The top of a robot gripper, between its light ring and the robot's face, needs a visible cover that slides on from below, 600 a year. Taking the centre of its lower edge as datum, the light ring beneath is 70 mm across, with a lip 65.4 mm across that rises 2.6 mm inside for bonding; the metal body inside is 64.4 mm across and the robot's face lies at height 32. On the -x side an outlet 25 mm wide passes out, round below about an axis at height 18.3 and straight-sided up to 31.8, two M4 set screws must be reached at height 13.6, at -35 and 145 degrees, and IP40 allows no gap of 1 mm.

Because the outlet is already in place when this cover goes on, its notch has to be open at the top. It is 25.6 mm wide, which leaves 0.3 mm a side, and widens upward by 1 degree.

The cover is moulded in white PC-ABS with 2 mm walls and parts at its wide lower end. Outside it starts flush with the ring at 70 mm and narrows by 1 degree. Inside, 66 mm at the foot fits over the ring's lip. At the top 64.9 mm remains, so the metal body still has 0.24 mm all round.

At 31.8 mm high it stops 0.2 mm below the robot's face and never carries the joint. The two screw holes, 4.6 mm, lie across the mould's opening direction. They are drilled afterwards in a jig, which saves two slides in the tool.

CAD program (FreeCAD, mm):

```python
"""Sleeve."""

import FreeCAD as App
import Part
from FreeCAD import Vector
from math import cos, radians, sin, tan

SLEEVE_Z = 104
ROBOT_Z = 136
R = 35
WALL = 2
SLEEVE_H, SLEEVE_DRAFT = ROBOT_Z - SLEEVE_Z - 0.2, 1
SLEEVE_PLAY = 0.3  # round the outlet and the radial screws
LOCK_Z, LOCK_ANGLES, LOCK_HOLE = 117.6, (-35, 145), 4 + 2 * SLEEVE_PLAY  # radial screws
DRAFT = 1
OUTLET_W = 25
OUTLET_Z = 122.3


def slope(angle):
    return tan(radians(angle))


def polar(radius, angle):
    return radius * cos(radians(angle)), radius * sin(radians(angle))


def flat_hole(d, depth, at, normal):
    return Part.makeCylinder(d / 2, depth, at, normal * -1)


def sleeve_outside():
    half, axis = OUTLET_W / 2 + SLEEVE_PLAY, OUTLET_Z - SLEEVE_Z
    mouth = half + (SLEEVE_H + 1 - axis) * slope(DRAFT)
    outside = Part.makeCone(R, R - SLEEVE_H * slope(SLEEVE_DRAFT), SLEEVE_H)
    rim = [e for e in outside.Edges if e.CenterOfMass.z > SLEEVE_H - 0.1]
    outside = outside.makeFillet(0.4, rim)

    # notch for the outlet
    x = -R / 2
    left, right = Vector(x, -half, axis), Vector(x, half, axis)
    bottom = Part.Arc(left, Vector(x, 0, axis - half), right).toShape()
    sides = Part.makePolygon([right, Vector(x, mouth, SLEEVE_H + 1), Vector(x, -mouth, SLEEVE_H + 1), left])
    notch = Part.Face(Part.Wire([bottom] + sides.Edges)).extrude(Vector(-R, 0, 0))
    return outside.cut(notch)


def sleeve_room():
    return Part.makeCone(R - WALL, R - WALL - SLEEVE_H * slope(SLEEVE_DRAFT), SLEEVE_H)


sleeve = sleeve_outside().cut(sleeve_room())
for a in LOCK_ANGLES:
    at, normal = Vector(*polar(R, a), LOCK_Z - SLEEVE_Z), Vector(*polar(1, a), 0)
    sleeve = sleeve.cut(flat_hole(LOCK_HOLE, 2 * WALL, at, normal))

result = sleeve
Part.show(result)
```
